A closed circuit breaker must not be cranked along its rails. A slide on the breaker's truck drops into this bar when the breaker closes; the bar belongs to a fixed beam in front.

Positions are in mm, back from the cabinet's front and up from the rail.

- The beam's web stands from 35 to 40 back; the bar is fixed to it. At the top the web bends back into a flange, whose underside is at a height of 72; the bend's inside radius is 7.5.
- A latch passes under the bar, 50 to 62 back, up to a height of 43.
- The slide is 18 wide and 4 thick. Its foot comes down to a height of 60, at 147 back in the test position and 447 in service. It must still drop in when the truck is 4 off.
- The truck's front flange travels from 80 to 380 back. Its slot for the bar is 6.2 wide and starts at a height of 29.7; the truck's deck is at 72.
- A 6 mm pin at 466 back, 62 up, works a switch.

A forced crank pulls with 5.4 kN in the test position, and pushes as hard in service. 600 a year.

The truck's slot leaves room for 5 mm of thickness, so strength must come from height. The bar's top is at 70 mm, 2 mm under the deck. Two square notches, 300 mm apart and 26 mm wide, give the slide its 4 mm either way. Their floor is at 59 mm.

If the bar kept the height that clears the latch, from 46 mm up, only 13 mm would remain under a notch. Pull and bending would then add up to about 560 MPa. So behind the latch the underside drops to 30 mm. That leaves 29 mm: 5.4 kN give 37 MPa of pull and 158 MPa of bending, 195 MPa together. S355 carries that.

In front, a 12 mm high tenon enters the beam's web and is welded. Its 12 × 5 mm carry the same pull at 90 MPa. The load's 13 mm offset would add 585 MPa of bending, which is past yield. The truck's slot holds the bar up from below, but only once it has sagged by 0.3 mm, and the tenon may yield before that. So the joint as drawn is too weak for the 5.4 kN. The bar must also be welded to the web's rear face, on both sides, from 46 up to 64 mm, with a throat of 3 mm. Over these 18 mm the offset is only 10 mm: the bar then carries 60 MPa of pull and 200 MPa of bending, 260 MPa together, and the two welds 217 MPa. The joint must still be proved by a pull test. In service the bar is pushed instead, and a second test must show that it does not buckle.

The whole shape is a flat outline, so it is cut from plate; only the pin's hole is reamed.

The part in FreeCAD (millimetres):

```python
"""Lock bar. Holds a closed breaker against the crank. A pull of 5.4 kN, with the bending that it brings, gives 195 MPa under a notch;
in service the load is a push."""

import FreeCAD as App
import Part
from FreeCAD import Vector

STROKE = 300
CHASSIS_Y = (80, 482)
CROSSBEAM_Y = 35
CROSSBEAM_T = 5
CROSSBEAM_IN = CROSSBEAM_Y + CROSSBEAM_T
LATCH_Y = 56
LATCH_T = 12
FRAME_T = 5
SLIDE_W = 18
LOCK_Y = 147
NOTCH = 10
LOCK_PLAY = 4
TRACK_X, TRACK_Z, TRACK_END, TRACK_TENON_TOP, LOCK_BAR_UNDER = 100, (46, 70), 474, 58, 30  # right face; under and upper side; rear end; top of the tenon; underside behind the latch
STRIKER_Y = (390, 466)
STRIKER_Z = 62
STRIKER_D = 6


def both(size):
    return (-size, size)


def rect(us, vs, radius=0):
    return [(us[0], vs[0], radius), (us[1], vs[0], radius), (us[1], vs[1], radius), (us[0], vs[1], radius)]


def prism(corners, start, end):
    """Extrudes an outline along x, from start to end. Its corners are (y, z), or (y, z, radius) where they are rounded."""
    points = [Vector(start, corner[0], corner[1]) for corner in corners]
    solid = Part.Face(Part.makePolygon(points + points[:1])).extrude(Vector(end - start, 0, 0))
    for y, z, radius in (corner for corner in corners if len(corner) == 3 and corner[2]):
        middle = Vector((start + end) / 2, y, z)
        solid = solid.makeFillet(radius, [e for e in solid.Edges if e.CenterOfMass.distanceToPoint(middle) < 0.01])
    return solid


def track(notch, slide_y, striker_y, *belly):
    """A bar on the beam, to the right of the cabinet's middle, where x is 0, with a notch at the test and at the service position. Its tenon is welded into the web."""
    (low, high), faces, tenon = TRACK_Z, (TRACK_X - FRAME_T, TRACK_X), CROSSBEAM_Y + 1
    bar = prism([(tenon, low), *belly, (TRACK_END, low), (TRACK_END, high), (CROSSBEAM_IN, high, 6), (CROSSBEAM_IN, TRACK_TENON_TOP),
                 (tenon, TRACK_TENON_TOP)], *faces)
    for y in (slide_y, slide_y + STROKE):
        bar = bar.cut(prism(notch, *faces).translated(Vector(0, y, high - NOTCH)))
    return bar.cut(Part.makeCylinder(STRIKER_D / 2, FRAME_T, Vector(faces[0], striker_y, STRIKER_Z), Vector(1, 0, 0)))


belly = ((LATCH_Y + LATCH_T, TRACK_Z[0], 5), (CHASSIS_Y[0] - 2, LOCK_BAR_UNDER, 5), (TRACK_END - 8, LOCK_BAR_UNDER, 5))

result = track(rect(both(SLIDE_W / 2 + LOCK_PLAY), (-1, NOTCH + 2), 1), LOCK_Y, STRIKER_Y[1], *belly)
Part.show(result)
```
